- One of two side plates that make a robot's forearm a stiff box. The other plate alone reaches the elbow.
- Datum: elbow axis, x forward, z up along the forearm. The inner face lies 24 mm from the arm's middle.
- Pieces between the plates, with their threads:
  - bridge, M4 at (-1, -44) and (-1, -66)
  - servo plate, M3 at (±9, -182.5)
  - wrist block, 38 wide, M3 at (±13, -215.5)
  - board holder, 2.9 mm tapping screws at (-11, -61) and (-11, -143)
- Outer cover: M3 screws from outside at (-11, -78) and (-11, -198).
- Keep outside a 34 mm radius round the elbow, where its motor sits, and above z = -224.
- To spare fingers, stay behind the line from (-13.5, 0) to (18, -61.8).
- Worst load: 21 N m bends the box sideways when someone holds the hand.
- 20 a year.

All interfaces are holes through one flat face, so the plate is laser-cut from 4.76 mm 6061-T6, and its holes are drilled in one jig.

It is 36 mm wide and runs from z = -37 to -223. The top clears the elbow motor's 34 mm circle by 3 mm. The front corner is cut along the finger line, from about (5, -37) to (18, -62).

Sideways bending becomes push and pull in the two plates, whose middles are 52.8 mm apart: 21 / 0.0528 = 400 N. The weakest section is beside the 20 x 50 mm window, where 16 mm of width remain: 400 / (16 x 4.76) = 5 MPa, which leaves ample room for the plate's own bending between the cross pieces. The window saves 12 g on a part that the elbow has to lift.

Screws into inner pieces pass clearance holes. The two cover points are threaded M3 in the plate itself, so the cover comes off without loosening the box. Tumbling and anodising finish it.

CAD program (CadQuery, mm):

```python
"""Forearm plate, drawn flat: y here is the brief's z, and the outer face lies on z = 0. It ends below the elbow's actuator."""

import math
import cadquery as cq

BOTH = (1, -1)
CLEAR = {2: 2.4, 3: 3.4, 4: 4.5, 5: 5.5, 6: 6.6, 8: 9, 10: 11}
FORE_PLATE = 4.76
FORE_HALF = 18
FORE_END = -224
FORE_SHELL_SCREWS, HOLDER_SCREWS, FORE_WINDOW = [(-11, -78), (-11, -198)], [(-11, -61), (-11, -143)], (20, 50, 8, (0, -111))
BRIDGE, BRIDGE_AT, BRIDGE_SCREWS = (36, 9.53), (-1, -55), 22
SERVO_TABS = (6.5, 9)
TURN_FACE, SERVO_PLATE, SERVO_PLATE_SCREWS = -186, 6, 18
WRIST_TOP = -207
WRIST_BLOCK = (38, 17)
WRIST_SCREWS = 26
SERVO_PLATE_TOP = TURN_FACE + SERVO_TABS[0]
UNIT_SCREWS = [(s * spacing / 2, z) for spacing, z in ((SERVO_PLATE_SCREWS, SERVO_PLATE_TOP - SERVO_PLATE / 2), (WRIST_SCREWS, WRIST_TOP - WRIST_BLOCK[1] / 2)) for s in BOTH]
CROOK = 27
SOFT = 12


def polar(r, angle):
    return r * math.cos(math.radians(angle)), r * math.sin(math.radians(angle))


def bore(points, d):
    return cq.Workplane("XY").pushPoints(points).circle(d / 2).extrude(FORE_PLATE)


def rounded(width, height, radius, centre=(0, 0)):
    return (
        cq.Workplane("XY")
        .center(*centre)
        .rect(width, height)
        .extrude(FORE_PLATE)
        .edges("|Z")
        .fillet(radius)
    )


def crook(up):
    """What hard pieces leave free in front of the elbow, seen from the side."""
    start = -SOFT / math.cos(math.radians(CROOK))
    u, v = polar(200, up * (90 - CROOK))
    return (
        cq.Workplane("XY")
        .polyline([(start, 0), (200, 0), (200, up * 200), (start + u, v)])
        .close()
        .extrude(FORE_PLATE)
    )


def bridge_screws(): return [(BRIDGE_AT[0], BRIDGE_AT[1] + s * BRIDGE_SCREWS / 2) for s in BOTH]


low, high = FORE_END + 1, BRIDGE_AT[1] + BRIDGE[0] / 2

result = (
    rounded(2 * FORE_HALF, high - low, 3, (0, (low + high) / 2))
    .cut(crook(-1))
    .cut(rounded(*FORE_WINDOW))
    .cut(bore(UNIT_SCREWS + HOLDER_SCREWS, CLEAR[3]))
    .cut(bore(bridge_screws(), CLEAR[4]))
    .cut(bore(FORE_SHELL_SCREWS, 3))
)
```
